This part keeps walls away from one propeller of an 87 g drone. Owners put it on and take it off by hand, many times. We need 2,000,000 a year.

Heights are from the floor, radii from the rotor axis.

- Propeller: tips at radius 38.1, between 37 and 38.5 high.
- Motor pod: 5.6 radius at 11.4 high, tapering 1.5° to its rim at 20.8. An 8.5 mm motor can rises from it.
- Two lugs on the pod's outer side, each 1.2 to 2.8 mm off the centre line, 16.6 to 19.5 high, out to radius 6.2.
- A rib on each flank, up to 19.8 high, ramped toward the outside and square toward the body, 5.75 mm off the centre line. Its square back is 1.9 mm to the body side of the rotor axis.
- Struts join the pod on its body side, so the guard comes on from outside.

Load: drifting into a wall at 0.3 m/s, about 2.6 N on the outer edge. The blades must stay clear. Whole aircraft: at most 200 x 200 mm, with rotor axes 86 x 80 mm apart.

Repeated clipping and a soft stop both need a plastic that bends often without cracking, so the guard is injection moulded in PP.

Its clip is a 240° collar with a 1.1 mm wall. The mouth is narrower than the pod and springs open over it, led by two flared wings. Grooves inside catch behind the square backs of the pod's ribs. Two windows take the lugs, with 0.1 mm of play above and below, and stop the guard from tipping.

Two spokes, 2.4 x 3 mm, run out low and then climb at 36°, which keeps them under the blades. They carry a 140° arc with its inside at radius 42.7, 4.6 mm from the tips. With all four guards on, the aircraft measures 176 x 170 mm.

Grooves under spokes and arc take out material. The spokes stay solid to radius 20, past their bend, where the moment is largest. Where the groove starts, 2.6 N on one spoke with a 19 mm lever gives about 21 MPa, below PP's yield of about 30. The deflection still has to be tested.

The part in FreeCAD (millimetres):

```python
"""Propeller guard."""

import FreeCAD as App
import Part
from FreeCAD import Vector
from math import radians, sin, tan

DRAFT = 0.6
PLAY = 0.1
CAN_D = 8.5
POD_TOP = 20.8
POD_R = 5.6
POD_DRAFT = 1.5
FLANGE_TOP = 11.4
POD_PARTING = 10.2
POD_BARB, POD_BARB_TOP = [(-1.9, 4), (1.2, 4), (1.2, 5), (-1.3, 5.75), (-1.9, 5.75)], 19.8  # on each flank, square at its back
ARC_R, ARC_WIDTH, ARC_Z, ARC_SPAN = 42.7, 2.4, (33.7, 37.7), 140
SPOKE_AIM, SPOKE_WIDTH, SPOKE_HIGH = 40, 2.4, 3.0
SPOKE_Z, SPOKE_KNEE, SPOKE_SLOPE, SPOKE_BEND = 14.4, 17.2, 36, 9
GROOVE, GROOVE_DEPTH, GROOVE_START = 1.0, 1.7, 20  # a spoke is solid from the clip through its knee
CLIP_Z, CLIP_TOP, CLIP_WALL, CLIP_GAP, CLIP_LIP_R = 11.5, 22.5, 1.1, 120, 4.55
CLIP_WINDOW_U, CLIP_WINDOW_Z, CLIP_POST = 2.4, (16.5, 19.6), 2.0
WING = [(-0.7, 6), (-2.8, 4.8), (-4.7, 7.3), (-3.8, 7.9)]
WING_TOP = 20.6
CLIP_PINCH, BARB_PLAY = 0.03, 0.05
ORIGIN, AXIS_Y, AXIS_Z = Vector(0, 0, 0), Vector(0, 1, 0), Vector(0, 0, 1)


def round_corner(before, at, after, radius):
    """The arc that rounds the corner between two lines."""
    u, v = (before - at).normalize(), (after - at).normalize()
    half = u.getAngle(v) / 2
    reach = radius / tan(half)
    middle = (u + v).normalize() * (radius / sin(half) - radius)
    return Part.Arc(at + u * reach, at + middle, at + v * reach)


def outline(points):
    """A polygon on the XZ plane; a third number rounds that corner."""
    corners = [Vector(p[0], 0, p[1]) for p in points]
    edges, ends = [], []
    for i, p in enumerate(points):
        if len(p) > 2:
            arc = round_corner(corners[i - 1], corners[i], corners[(i + 1) % len(corners)], p[2])
            edges.append(arc.toShape())
            ends.append((arc.StartPoint, arc.EndPoint))
        else:
            ends.append((corners[i], corners[i]))
    for a, b in zip(ends, ends[1:] + ends[:1]):
        edges.append(Part.LineSegment(a[1], b[0]).toShape())
    return Part.Face(Part.Wire(Part.sortEdges(edges)[0]))


def turned(face, start, stop):
    """A face on the XZ plane revolved about Z from one angle to another."""
    return face.rotated(ORIGIN, AXIS_Z, start).revolve(ORIGIN, AXIS_Z, stop - start)


def offset(corners, amount):
    """The corners of a convex polygon with its sides moved outwards."""
    moved = []
    for i, p in enumerate(corners):
        u = (p - corners[i - 1]).normalize()
        v = (corners[(i + 1) % len(corners)] - p).normalize()
        moved.append(p + (u - v) * (amount / u.cross(v).Length))
    return moved


def drafted(points, low, high, grow=0):
    """An upright prism that narrows upwards, and its mirror image on the other flank."""
    foot = [Vector(x, y, low) for x, y in points]
    if grow:
        foot = offset(foot, grow)
    top = [p + Vector(0, 0, high - low) for p in offset(foot, -(high - low) * tan(radians(DRAFT)))]
    prism = Part.makeLoft([Part.makePolygon([*c, c[0]]) for c in (foot, top)], True, True)
    return [prism, prism.mirror(ORIGIN, AXIS_Y)]


def box_between(xs, ys, zs):
    return Part.makeBox(*(abs(b - a) for a, b in (xs, ys, zs)), Vector(min(xs), min(ys), min(zs)))


def pod_radius(z):
    return POD_R - (z - FLANGE_TOP) * tan(radians(POD_DRAFT))


def pod_barbs(grow=0):
    """The ribs on a pod's flanks that the guard's clip catches behind; grown, the grooves in the clip."""
    return drafted(POD_BARB, POD_PARTING, POD_BARB_TOP + 2 * grow, grow)


def along_spoke(section, start, stop):
    """A section (across, over the spoke's middle) swept along a spoke that points along x."""
    end = stop + 3
    first = Vector(start, 0, SPOKE_Z)
    knee = Vector(SPOKE_KNEE, 0, SPOKE_Z)
    last = Vector(end, 0, SPOKE_Z + (end - SPOKE_KNEE) * tan(radians(SPOKE_SLOPE)))
    bend = round_corner(first, knee, last, SPOKE_BEND)
    path = Part.Wire([
        Part.LineSegment(first, bend.StartPoint).toShape(),
        bend.toShape(),
        Part.LineSegment(bend.EndPoint, last).toShape(),
    ])
    corners = [Vector(start, v, SPOKE_Z + z) for v, z in section]
    bar = path.makePipeShell([Part.makePolygon([*corners, corners[0]])], True, False)
    return bar.common(box_between((0, stop), (-2, 2), (0, ARC_Z[0] + 2)))


def spoke():
    half, high = SPOKE_WIDTH / 2, SPOKE_HIGH / 2
    return along_spoke([(-half, -high), (half, -high), (half - 0.08, high), (0.08 - half, high)], POD_R, ARC_R + ARC_WIDTH - 0.1)


def spoke_groove():
    half, low, roof = GROOVE / 2, -SPOKE_HIGH / 2 - 0.5, GROOVE_DEPTH - SPOKE_HIGH / 2
    groove = along_spoke([(-half - 0.02, low), (half + 0.02, low), (half - 0.06, roof), (0.06 - half, roof)], POD_R, ARC_R + ARC_WIDTH - 0.9)
    return groove.common(box_between((GROOVE_START, 2 * ARC_R), (-2, 2), (0, ARC_Z[1])))


def arc_groove():
    """The groove under the arc, which stops short of its ends and of the spokes."""
    middle, clear = ARC_R + ARC_WIDTH / 2, 2.2
    section = outline([(middle + v * GROOVE / 2, z) for v, z in ((-1, ARC_Z[0] - 0.5), (1, ARC_Z[0] - 0.5), (1, ARC_Z[0] + 2), (-1, ARC_Z[0] + 2))])
    outer = (SPOKE_AIM + clear, ARC_SPAN / 2 - 1.3)
    return [turned(section, start, stop) for start, stop in ((-outer[1], -outer[0]), (-SPOKE_AIM + clear, SPOKE_AIM - clear), outer)]


def clip_windows():
    return [box_between((CLIP_WINDOW_U, 8), (v * CLIP_POST / 2, v * 7.5), CLIP_WINDOW_Z) for v in (1, -1)]


def at_spokes(shape):
    return [shape.rotated(ORIGIN, AXIS_Z, angle) for angle in (-SPOKE_AIM, SPOKE_AIM)]


def make_guard():
    low, high = pod_radius(CLIP_Z) - CLIP_PINCH, pod_radius(POD_TOP) - CLIP_PINCH
    lip_z = POD_TOP + PLAY
    # Clip: an open collar with a conical lip over the pod's rim, and two flared wings
    collar = outline([(low, CLIP_Z), (low + CLIP_WALL, CLIP_Z), (high + CLIP_WALL, lip_z + 0.3), (CLIP_LIP_R + 0.5, CLIP_TOP), (CLIP_LIP_R, CLIP_TOP), (CLIP_LIP_R, lip_z), (high, lip_z)])
    clip = turned(collar, CLIP_GAP / 2 - 180, 180 - CLIP_GAP / 2)
    wings = drafted(WING, CLIP_Z, WING_TOP)
    # Spokes and arc
    outer, (under, over) = ARC_R + ARC_WIDTH, ARC_Z
    band = outline([(ARC_R, under), (outer, under), (outer - 0.04, under + 2.5, 1), (ARC_R + 0.8, over, 0.4), (ARC_R + 0.05, over, 0.3)])
    arc = turned(band, -ARC_SPAN / 2, ARC_SPAN / 2)
    guard = clip.multiFuse([*wings, *at_spokes(spoke()), arc]).removeSplitter()
    guard = guard.cut(at_spokes(spoke_groove()))
    rim = box_between((-8, 0), (-CAN_D / 2 - 0.05, CAN_D / 2 + 0.05), (lip_z, CLIP_TOP))
    guard = guard.cut([*arc_groove(), *pod_barbs(BARB_PLAY), *clip_windows(), rim])
    guard = guard.cut(Part.makeCone(low, high, lip_z - CLIP_Z, Vector(0, 0, CLIP_Z)))
    return guard.removeSplitter()


result = make_guard()
Part.show(result)
```
